The sweeping roller of a cleaning robot needs a stiff core inside a glued rubber sleeve 1.4 mm thick, whose blades sweep 39 mm across and need at least 7 mm of free height. A hexagonal dog, 15.9 mm across flats at its shoulder, 15.8 mm at its tip and 6.7 mm long, drives it at one end with up to 0.15 N m at 1,310 rpm; 158.7 mm from the dog's shoulder is the face of a 6 mm long bush, in which a 4 × 16 mm knurled steel pin, held by the core, must turn; the hole for the pin ends 9.6 mm behind that face. Owners pull the roller out often to cut hair off it, and 60,000 are needed a year.

A solid bar would sink and warp in the mould, so the core is a hollow ABS tube, moulded over one long steel core that draws out at the drive end. Over 156 mm that needs taper: the bore narrows by 0.52 degrees a side. The outside tapers alike, from 22 to 19.1 mm, which keeps the wall at about 3.1 mm and leaves the blades at least 7.1 mm above the sleeve.

The wide end holds the hexagonal socket, 16.1 mm across flats at its mouth and 8 mm deep. It narrows by 0.6 degrees a side, as the dog does, which leaves 0.2 mm across flats, so the dog slides in easily. At its corners 1.7 mm of wall is left. The dog presses on the flats near their corners, where the lever is half a flat, 4.6 mm. The drive force is only about 0.15 N m / 4.6 mm = 33 N, shared by the six flats.

The other end is closed by a 2 mm wall with an 8 mm boss inside. Its 3.94 mm hole grips 7 mm of the pin, and 9 mm stands out for the bush. The core is 158 mm long, which leaves 0.7 mm of end play.

The model, in build123d:

```python
"""Roller core. z runs along its axis from mid-length: the drive end is at z = -79, the pin's end at z = 79."""

import math
from build123d import *

THIN = 2.0
DRAFT = 0.6
PILOT = 2.3
ROLLER_HALF = 79
DOG = 16
CORE_D = 22
ROLLER_STUB = ROLLER_HALF - 7


def polar(r, angle, centre=(0, 0)):
    return centre[0] + r * math.cos(math.radians(angle)), centre[1] + r * math.sin(math.radians(angle))


def outline(*corners):
    """A polygon; a third number rounds that corner."""
    face = Face(Wire.make_polygon([c[:2] for c in corners]))
    for x, y, r in (c for c in corners if len(c) > 2 and c[2] > 0):
        face = rounded(face, r, (x, y))
    return face


def rounded(face, r, *near):
    return face.fillet_2d(r, [min(face.vertices(), key=lambda v: math.dist((v.X, v.Y), p)) for p in near])


def disc(d, x=0, y=0):
    return Pos(x, y) * Face(Wire.make_circle(d / 2))


def hexagon(flats):
    return outline(*[polar(flats / math.sqrt(3), 60 * k) for k in range(6)])


def prism(face, z0, z1, draft=DRAFT):
    """The sketch at z0, extruded to z1; it narrows toward z1 by the draft."""
    solid = Solid.extrude(Pos(0, 0, z0) * face, (0, 0, z1 - z0))
    if not draft:
        return solid
    walls = [f for f in solid.faces() if abs(f.normal_at().Z) < 0.5]
    return solid.draft(walls, Plane((0, 0, z0), z_dir=(0, 0, z1 - z0)), draft)


def posts(places, d, z0, z1, draft=DRAFT):
    return [prism(disc(d, *p[:2]), z0, z1, draft) for p in places]


def post(d, z0, z1, place=(0, 0), draft=DRAFT):
    return posts([place], d, z0, z1, draft)[0]


def lathe(*corners, start=0, end=360):
    """A profile in radius and height, revolved about z."""
    return Rot(0, 0, start) * Solid.revolve(Plane.XZ * outline(*corners), end - start, Axis.Z)


def pilots(places, mouth, bottom, d=PILOT):
    """Round holes with a lead-in at their mouth; here, the pin's."""
    lead = math.copysign(0.4, bottom - mouth)
    hole = lathe((0, mouth), (d / 2 + 0.3, mouth), (d / 2, mouth + lead), (d / 2, bottom), (0, bottom))
    return [Pos(*p[:2]) * hole for p in places]


def listed(features):
    return [s for f in features for s in (f if isinstance(f, list) else f.solids())]


def join(*features):
    add(listed(features))


def cut(*features):
    add(listed(features), mode=Mode.SUBTRACT)


def core_radius(z):
    return CORE_D / 2 - (z + ROLLER_HALF) * math.tan(math.radians(0.52))


with BuildPart() as core:
    join(lathe((0, -ROLLER_HALF), (CORE_D / 2, -ROLLER_HALF), (core_radius(ROLLER_HALF), ROLLER_HALF), (0, ROLLER_HALF)))
    cut(prism(hexagon(DOG + 0.1), -ROLLER_HALF, 8 - ROLLER_HALF), post(DOG - 0.3, -ROLLER_HALF, ROLLER_HALF - THIN, draft=0.52))
    join(post(8, ROLLER_HALF - THIN, ROLLER_STUB - 1.6))
    cut(pilots([(0, 0)], ROLLER_HALF, ROLLER_STUB, 3.94))

result = core.part
```
